Background: a lift-out rack holds 216 vials upright while twelve needles enter them. Two identical pieces, one above the other, keep the vials in place over a closed floor. That makes 120 a year.

From the centre of the front left vial, x to the right and y to the rear:
- Vials: 11.6 mm body, 18 columns at 18 mm and 12 rows at 32 mm. The straight body is 22 mm high.
- The rack's M3 screws: x = 12, 106, 200, 294; y = 16, 176, 336.
- Two fixed 10 mm guide pins pass through at (30, 16) and (30, 336). The floor locates on them; this piece must not.
- A wash bath begins 23 mm beyond the last column.
- Wiped with alcohol, lifted by hand when full.

Everything here is a hole pattern, which suits the laser: one flat 2 mm sheet of aluminium 5052, 336 x 384 mm, with its edges broken and a powder coat. Bending or machining would add nothing.

The vial holes are 12.2 mm. That gives 0.3 mm a side before coating, so vials drop in freely but stand close to their needles. Between columns 5.8 mm of sheet remains.

The pin holes are 11.5 mm, loose on the 10 mm pins, so only the rack's floor sets its position and the stacked plates cannot jam. Screws and pins lie midway between vial rows, clear of the vial holes. The screw holes are 3.4 mm.

Corners of 8 mm radius are kind to the hands that lift the rack. The right edge stops 8 mm short of the wash bath.

The model, in FreeCAD:

```python
"""Rack grid. The centre of the front left vial lies at x = 67, y = 48; z runs up from the underside."""

import FreeCAD as App
import Part
from FreeCAD import Vector

COLUMNS, ROWS, COLUMN_PITCH, ROW_PITCH = 18, 12, 18, 32
NEEDLE_X, MID_Y = 67, 224
ROW_Y = [MID_Y + (k - (ROWS - 1) / 2) * ROW_PITCH for k in range(ROWS)]
VIAL_XY = [(NEEDLE_X + i * COLUMN_PITCH, y) for i in range(COLUMNS) for y in ROW_Y]
VIAL_D = 11.6
RACK_X = (52, 388)
RACK_Y = (32, 416)
RACK_T = 2
RACK_POST_Y = (64, MID_Y, 384)
RACK_POSTS = [(x, y) for x in (79, 173, 267, 361) for y in RACK_POST_Y]
RACK_PINS = [(97, y) for y in RACK_POST_Y[::2]]
RACK_PIN = (10, 86)
RACK_PIN_PLAY = 0.5
CLEARANCE = {2.5: 2.9, 3: 3.4, 4: 4.5, 5: 5.5, 6: 6.6}


def drills(points, diameter):
    return [Part.makeCylinder(diameter / 2, RACK_T + 2, Vector(x, y, -1)) for x, y in points]


def rack_plate(vial_hole, pin_play):
    plate = Part.makeBox(RACK_X[1] - RACK_X[0], RACK_Y[1] - RACK_Y[0], RACK_T,
                         Vector(RACK_X[0], RACK_Y[0], 0))
    corners = [e for e in plate.Edges if e.BoundBox.ZLength > RACK_T / 2]
    plate = plate.makeFillet(8, corners)
    holes = drills(RACK_POSTS, CLEARANCE[3])
    holes += drills(RACK_PINS, RACK_PIN[0] + pin_play)
    if vial_hole:
        holes += drills(VIAL_XY, vial_hole)
    return plate.cut(Part.makeCompound(holes))


def make_rack_grid():
    return rack_plate(VIAL_D + 0.6, 3 * RACK_PIN_PLAY)


result = make_rack_grid()
Part.show(result)
```
